- Floor of a pet robot's upper body, and cover of the electronics tub below. Millimetres: x forward, z up from the ground.
- Tub rim: z 71. Screws from below at (−99, 0), (17, ±27), (132.5, ±30), where the tub's seats end at z 65.
- Side shells rest at z 76 on (−98, ±60), (−25, ±60), (68, ±60); front panel at z 78 on (129, ±21). Both are screwed from below.
- Launcher grommets: z 82, at (−5, ±30), (110, ±30). The launcher's gate reaches down to about z 57 on the middle line, and its servo to z 70 within x 38 to 48, y 9.5 to 32.2.
- Treat dish: z 108, at (−66, ±41), (−26, ±32).
- Rails bolt against z 71 at (131, ±52), (121, ±46).
- Chin screws: x 138.5, y ±15, z 65. Rear panel screws: x −102, y ±38, z 83.
- Wet balls drip between x 4 and 78. A 10.6 mm drainpipe at x 12 ends at z 48.
- At (−54, 0) the end of a 15.5 mm motor hangs down to z 65, and 38 cable cores of 1 mm pass beside it. Two ties, 2.5 by 1 mm, hold the cables to the deck at (48, ±47.3).
- Battery in the tub: its top is at z 57, with a foam pad of 32 by 24 by 6 mm on it at (−31, 0). The deck squeezes the pad to 4.2 mm, to hold the battery down.
- Paws load the body with 222 N.
- 10,000 a year.

One ABS moulding can carry all these seats at their different heights, so no brackets are needed. The plate is 3 mm thick. Two long ribs at y ±53, 11.5 mm high, and a cross rib at x −92 stiffen it where the shells rest outside the tub.

Each screw for the side shells and front panel gets a boss with a sunk seat, so its head stays inside. The dish stands on four tall pillars, cored from below to keep their walls even.

Under the launcher the plate drops into a trough. Its floor falls from z 65.5 at the front to 53.5 at x 12, where a 6 mm spout reaches 4 mm down into the drainpipe. Water therefore crosses the joint without a seal.

The motor's end and the cables share a 22 by 48 mm opening. A 3 mm collar round it keeps stray drips out of the tub. Low ribs underneath locate the deck on the tub and prop its rim over the axles.

The part in build123d (millimetres):

```python
"""Deck. It closes the tub over the control board."""

import math
from build123d import *

WALL, THIN = 2.4, 2.0
DRAFT, LEAST_DRAFT = 1.0, 0.6
BOSS_D, PILOT_D, CLEAR_D, PILOT_DEEP = 6.4, 2.3, 3.2, 8.0  # for 2.9 mm thread-forming screws
SILL_Z = 71
RAIL_HEAD = (9, 1.5)
RAILS = {"upper": (56.5, 52, 131), "lower": (47.5, 46, 121)}  # height, half width, x of the legs
AXLE_PITCH = 78
TUB_HALF = 41
TUB_Z = 18
DECK_Z, DECK_T, DECK_RIB_Y, CROSS_RIB_X = SILL_Z, 3, 53, -92
DECK_TOP = DECK_Z + DECK_T
DECK = [(-107, 67), (-60, 68.8), (60, 69), (100, 67.5), (125, 64), (139, 57)]
DECK_SCREWS, WELL_D, WELL_TOP = [(-99, 0), (17, -27), (17, 27), (132.5, -30), (132.5, 30)], 6.2, 65
TIE_AT = (48, 47.3)
TIE_WIDE = 4.4
TIE_BAND = (2.5, 1)
BATTERY_X = -31
BATTERY = (37, 68, 37)
PAD = (32, 24, 6)
PAD_RIB_Y = 8
PAD_SQUEEZED = 4.2
CHIN_SCREWS, CHIN_SEAT_X, CHIN_TAB = [(-15, 65), (15, 65)], 138.5, (2.8, 14, 10)
FACE_LUGS = [(129, -21), (129, 21)]
FACE_LUG_Z = 78
LOW_LUGS = [(-98, 60), (-25, 60), (68, 60)]
HEAD_SUNK = 2.6
REAR_LOW = (-102, 38, 83)
TROUGH, TROUGH_HALF = [(4, 54), (12, 53.5), (19, 54), (44, 64.2), (78, 65.5)], 9.6  # its floor, which falls to the drain
SERVO_DIP = ((33, 55), 33.6, 68.5)
DRAIN_D = 6
DRAIN_WALL = 1.6
DRAIN_Z = 44
LOOM_HOLE, LOOM_COLLAR = (22, 48), (1.8, 3)  # the deck's one opening into the tub, under the treat dish
LAUNCHER_FEET, FOOT_Y, FOOT_Z, GROMMET = (-5, 110), 30, 83.5, (6, 1.5, 9, 4)  # grommet: groove, panel, flange, bore
SLEEVE_LONG = 4  # squeezes each grommet's flanges by a sixth, and is as long as the deck is thick at a rail
ROTOR_X = -54
DISH_Z = 108
DISH_SCREWS = [(x, side * y) for x, y in ((-66, 41), (-26, 32)) for side in (-1, 1)]
UP, DOWN, AHEAD, BACK, LEFT, RIGHT = (Vector(v) for v in ((0, 0, 1), (0, 0, -1), (1, 0, 0), (-1, 0, 0), (0, 1, 0), (0, -1, 0)))


def lean(length, draft=DRAFT):
    return length * math.tan(math.radians(draft))


def post(tip, way, d, length, draft=DRAFT):
    """A drafted boss, d across at its tip, that widens along way into its wall."""
    return Solid.make_cone(d / 2, d / 2 + lean(length, draft), length, Plane(tip, z_dir=way))


def pin(start, way, d, length):
    return Solid.make_cylinder(d / 2, length, Plane(start, z_dir=way))


def pilot(mouth, way, d, deep):
    """A cored hole that is d across 3 mm inside its mouth."""
    return Solid.make_cone(d / 2 + lean(3, LEAST_DRAFT), d / 2 + lean(3 - deep, LEAST_DRAFT), deep, Plane(mouth, z_dir=way))


def tapered(x, y, z, way, draft=DRAFT):
    """A box with draft: it has these sizes at its root and narrows along way."""
    spans = [sorted(span) for span in (x, y, z)]
    k = max(range(3), key=lambda i: abs(tuple(way)[i]))
    root, tip = spans[k][:: int(tuple(way)[k])]
    rims = []
    for level, less in ((root, 0), (tip, lean(abs(tip - root), draft))):
        (a0, a1), (b0, b1) = ((lo + less, hi - less) for i, (lo, hi) in enumerate(spans) if i != k)
        rims.append(Wire.make_polygon([(*p[:k], level, *p[k:]) for p in ((a0, b0), (a1, b0), (a1, b1), (a0, b1))]))
    return Solid.make_loft(rims, ruled=True)


def about(centre, size):
    return centre - size / 2, centre + size / 2


def both_sides(points):
    """An outline that is symmetric about the x axis, from its left half."""
    return [(x, -y) for x, y in points] + points[::-1]


def across(wire, y0, y1):
    """An outline of the XZ plane, drawn out from y0 to y1."""
    return Solid.extrude(Face(wire).moved(Pos(0, y0, 0)), (0, y1 - y0, 0))


def side_view(points):
    return Wire.make_polygon([(x, 0, z) for x, z in points])


def stadium(size, less=0.0):
    with BuildSketch() as outline:
        SlotOverall(size[0] - 2 * less, size[1] - 2 * less)
    return outline.face()


def rounded(size, radius, less=0.0):
    with BuildSketch() as outline:
        RectangleRounded(size[0] - 2 * less, size[1] - 2 * less, max(radius - less, 0.5))
    return outline.face()


def prism(face, plane, length):
    return Solid.extrude(plane * face, plane.z_dir * length)


BATTERY_Z = TUB_Z + THIN
DRAIN_X = TROUGH[1][0]


def pillar(x, y, foot, top):
    """A screw pillar, and the holes that core it: the pilot from above, and for a tall one a bore from below."""
    holes = [pilot((x, y, top), DOWN, PILOT_D, min(PILOT_DEEP + 2, top - foot - 1))]
    if top - foot > 16:
        holes.append(post((x, y, top - PILOT_DEEP - 3.5), DOWN, 3.2, top - foot - PILOT_DEEP, 0.8))
    return post((x, y, top), DOWN, BOSS_D - 0.4, top - foot - 0.3, 0.8), holes


def chin_tab(y, extra=0.0):
    """A tab of the deck that hangs in a notch of the nose."""
    thick, wide, high = CHIN_TAB
    return tapered(about(CHIN_SEAT_X - thick / 2, thick + 0.12 + 8 * extra), about(y, wide + 2 * extra), (DECK_Z + 0.5, DECK_Z - high - extra), DOWN, LEAST_DRAFT)


POST_TOP = FOOT_Z - GROMMET[1]
LAUNCHER_SCREWS = [(x, side * FOOT_Y) for x in LAUNCHER_FEET for side in (1, -1)]
SHELL_SCREWS = [(x, side * y) for side in (-1, 1) for x, y in LOW_LUGS]
RAIL_SCREWS = [(x, side * half) for _, half, x in RAILS.values() for side in (1, -1)]


def sunk_screws():
    """x, y, height of the seat and width of the boss for each screw that holds a shell or the front panel from below."""
    return [(x, y, DECK_Z + HEAD_SUNK + WALL, 13) for x, y in SHELL_SCREWS] + [(x, y, FACE_LUG_Z, 10) for x, y in FACE_LUGS]


def trough(grown, top=DECK_TOP):
    """The deck's hollow under gate and servo, grown by so much. What wet balls shed runs down it and out through the tub's floor."""
    (x0, z0), (x1, z1) = TROUGH[0], TROUGH[-1]
    dip_x, dip_y, dip_z = SERVO_DIP
    floor = [(x, z - 1.05 * grown) for x, z in [(x0 - 3, z0), *TROUGH[1:-1], (x1 + 3, z1)]]
    with BuildPart() as hollow:
        add(across(side_view(floor + [(x1 + 3, top), (x0 - 3, top)]), -20, 20))
        add(tapered((x0 - grown, x1 + grown), about(0, 2 * (TROUGH_HALF + grown)), (DECK_TOP, DRAIN_Z), DOWN), mode=Mode.INTERSECT)
        add(tapered((dip_x[0] - grown, dip_x[1] + grown), (0, dip_y + grown), (top, dip_z - grown), DOWN))
    return hollow.part


pillars = [pillar(x, y, DECK_Z, DISH_Z) for x, y in DISH_SCREWS]
with BuildPart() as deck:
    with BuildSketch(Plane.XY.offset(DECK_Z)):
        Polygon(*both_sides(DECK), align=None)
        with Locations([(TIE_AT[0], side * y) for y in about(TIE_AT[1], TIE_WIDE + 1.5) for side in (1, -1)]):
            Rectangle(TIE_BAND[0] + 1, 1.5, mode=Mode.SUBTRACT)
    extrude(amount=DECK_T)
    add([trough(THIN, DECK_Z + 1), post((DRAIN_X, 0, DRAIN_Z), UP, DRAIN_D + 2 * DRAIN_WALL, TROUGH[1][1] - DRAIN_Z - 0.5)])
    add([trough(0), post((DRAIN_X, 0, DRAIN_Z), UP, DRAIN_D, TROUGH[0][1] - DRAIN_Z + 1)], mode=Mode.SUBTRACT)
    extrude(Pos(ROTOR_X, 0, DECK_TOP) * rounded(LOOM_HOLE, 4, -LOOM_COLLAR[0]), LOOM_COLLAR[1], taper=DRAFT)
    extrude(Pos(ROTOR_X, 0, DECK_Z) * rounded(LOOM_HOLE, 4), DECK_T + LOOM_COLLAR[1], taper=-DRAFT, mode=Mode.SUBTRACT)
    for x, y in RAIL_SCREWS:  # a brass sleeve in each takes the screw's force and the charging current
        add(post((x, y, DECK_Z + SLEEVE_LONG), DOWN, RAIL_HEAD[0] + 1, SLEEVE_LONG - 1))
        add(pin((x, y, DECK_Z), UP, GROMMET[3] + 0.1, SLEEVE_LONG), mode=Mode.SUBTRACT)
    for x, y in DECK_SCREWS:
        add(post((x, y, WELL_TOP), UP, BOSS_D, DECK_Z - WELL_TOP + 1))
        add(pilot((x, y, WELL_TOP), UP, PILOT_D, PILOT_DEEP), mode=Mode.SUBTRACT)
    for x, y, z, d in sunk_screws():
        add(post((x, y, z), DOWN, d, z - DECK_TOP + 0.6))
        add([post((x, y, z - WALL), DOWN, WELL_D, z - WALL - DECK_Z), pin((x, y, DECK_Z), UP, CLEAR_D, z - DECK_Z)], mode=Mode.SUBTRACT)
    for y, z in CHIN_SCREWS:
        add(chin_tab(y))
        add(prism(stadium((20, CLEAR_D)), Plane((CHIN_SEAT_X - 4, y, z - 10 + CLEAR_D / 2), x_dir=UP, z_dir=AHEAD), 5), mode=Mode.SUBTRACT)
    add([body for body, _ in pillars])
    add([hole for _, holes in pillars for hole in holes], mode=Mode.SUBTRACT)
    for x, y in LAUNCHER_SCREWS:
        add(post((x, y, POST_TOP), DOWN, BOSS_D + 0.6, POST_TOP - DECK_TOP + 1))
        add(pilot((x, y, POST_TOP), DOWN, PILOT_D, 9.6), mode=Mode.SUBTRACT)
    for side in (1, -1):
        add(tapered(about(BATTERY_X + 3, PAD[0] - 8), about(side * PAD_RIB_Y, 1.8), (DECK_Z + 1, BATTERY_Z + BATTERY[2] + PAD_SQUEEZED), DOWN))
        add(tapered((-50, 100), about(side * (TUB_HALF + 1.1), 1.8), (DECK_Z + 1, DECK_Z - 2), DOWN))  # locates the deck on the tub
        add([tapered(about(x, 28), about(side * (TUB_HALF - WALL - 1.05), 1.8), (DECK_Z + 1, DECK_Z - 2.5), DOWN) for x in (-AXLE_PITCH, 0, AXLE_PITCH)])  # props the rim over each axle
        add(tapered((-101, 104), about(side * DECK_RIB_Y, 2.6), (DECK_TOP - 1, DECK_TOP + 11.5), UP))
        x, y, z = REAR_LOW
        add(tapered((x + 8, x + 10.4), about(side * y, 10), (DECK_TOP - 1, z + 5), UP, LEAST_DRAFT))
        add(post((x, side * y, z), AHEAD, BOSS_D, 9))
        add(pilot((x, side * y, z), AHEAD, PILOT_D, PILOT_DEEP), mode=Mode.SUBTRACT)
    add(tapered(about(CROSS_RIB_X, DECK_T), about(0, 2 * DECK_RIB_Y), (DECK_TOP - 1, DECK_TOP + 10), UP, LEAST_DRAFT))  # carries the shells' rear lugs over the tub's rim

result = deck.part
```
